In the side of a flameproof hull, this part joins a gear reducer inside to a sprocket's bearing unit outside, and must let neither set of screws open a way out for flame. From the side's outer face: the plate is 8 mm thick with a 124 mm hole; the reducer seats 9 mm inward, with an 80 mm pilot and eight M8 threads on a 95 mm circle; the bearing unit's 150 mm flange seats 26 mm outward, with a 112 mm spigot 17 mm long, a 78 mm nose within it, and six M10 screws on a 132 mm circle. It carries 300 N m of drive torque, 4,820 N of track pull acting 95 mm out, and a 10 bar test; 80 are needed a year.

Both units must sit square to each other, so one thick ring carries both faces. It is turned from S355 with stock left on, welded through the side, then faced, bored and tapped on the finished hull, which removes the weld's distortion.

- A 123.8 mm plug fills the side's hole; the 150 mm body rests on the outer face.
- A 9 mm web takes the reducer's eight screws. Their 8 mm heads lie inside the 112 mm bore and end 1 mm short of the spigot, so they are within the enclosure.
- The six M10 holes are blind and lie outside the bore, with 5 mm of metal between. Threads are 18 mm deep, drilled to 21 of the 26 mm.
- At 10 bar the spigot pushes out with π/4 x 112² = 9.9 kN, or 1.6 kN a screw.

The part in CadQuery (millimetres):

```python
"""Cartridge boss."""

import math
import cadquery as cq


def polar(radius, angle, centre=(0, 0)):
    return (centre[0] + radius * math.cos(math.radians(angle)), centre[1] + radius * math.sin(math.radians(angle)))


def circle_of(count, diameter, first=45, centre=(0, 0)):
    return [polar(diameter / 2, first + 360 * k / count, centre) for k in range(count)]


PITCH = {3: 0.5, 4: 0.7, 5: 0.8, 6: 1, 8: 1.25, 10: 1.5, 12: 1.75}  # ISO coarse threads
CLEAR = {3: 3.4, 4: 4.5, 5: 5.5, 6: 6.6, 8: 9, 10: 11, 12: 13.5}
SIDE_T = 8
CARTRIDGE_FLANGE = 150
CARTRIDGE_BOLTS = circle_of(6, 132, 0)
CARTRIDGE_SPIGOT = 112
DRIVE_HOLE, DRIVE_FACE, REDUCER_FACE, REDUCER_PILOT, REDUCER_BOLTS = 124, 26, -SIDE_T - 1, 80, circle_of(8, 95, 0)  # the boss welded through the side: its hole, its two faces


def bore(body, d, z0, z1, spots):
    plan = body.copyWorkplane(cq.Workplane("XY", origin=(0, 0, z0)))
    return plan.pushPoints(spots).circle(d / 2).cutBlind(z1 - z0)


def tapped(body, m, z, depth, spots):
    """Blind threads from level z downward, with the tap drill two pitches deeper."""
    body = bore(body, m, z, z - depth, spots)
    return bore(body, m - PITCH[m], z, z - depth - 2 * PITCH[m], spots)


def make_cartridge_boss():  # the reducer's screws lie inside the enclosure, under the cartridge; the cartridge's go into blind holes outside its flame path
    inner = cq.selectors.RadiusNthSelector(0)
    outer = cq.selectors.RadiusNthSelector(-1)
    part = (
        cq.Workplane("XZ")
        .polyline([
            (REDUCER_PILOT / 2, REDUCER_FACE),
            ((DRIVE_HOLE - 0.2) / 2, REDUCER_FACE),
            ((DRIVE_HOLE - 0.2) / 2, 0),
            (CARTRIDGE_FLANGE / 2, 0),
            (CARTRIDGE_FLANGE / 2, DRIVE_FACE),
            (CARTRIDGE_SPIGOT / 2, DRIVE_FACE),
            (CARTRIDGE_SPIGOT / 2, 0),
            (REDUCER_PILOT / 2, 0),
        ])
        .close()
        .revolve(360, (0, 0, 0), (0, 1, 0))
    )
    part = part.faces("<Z").edges(inner).chamfer(0.8)
    part = part.faces("<Z").edges(outer).chamfer(0.5)
    part = part.faces(">Z").edges(outer).chamfer(0.5)
    part = part.faces(">Z").edges(inner).chamfer(1)
    part = tapped(part, 10, DRIVE_FACE, 18, CARTRIDGE_BOLTS)
    return bore(part, CLEAR[8], REDUCER_FACE, 0, REDUCER_BOLTS)


result = make_cartridge_boss()
```
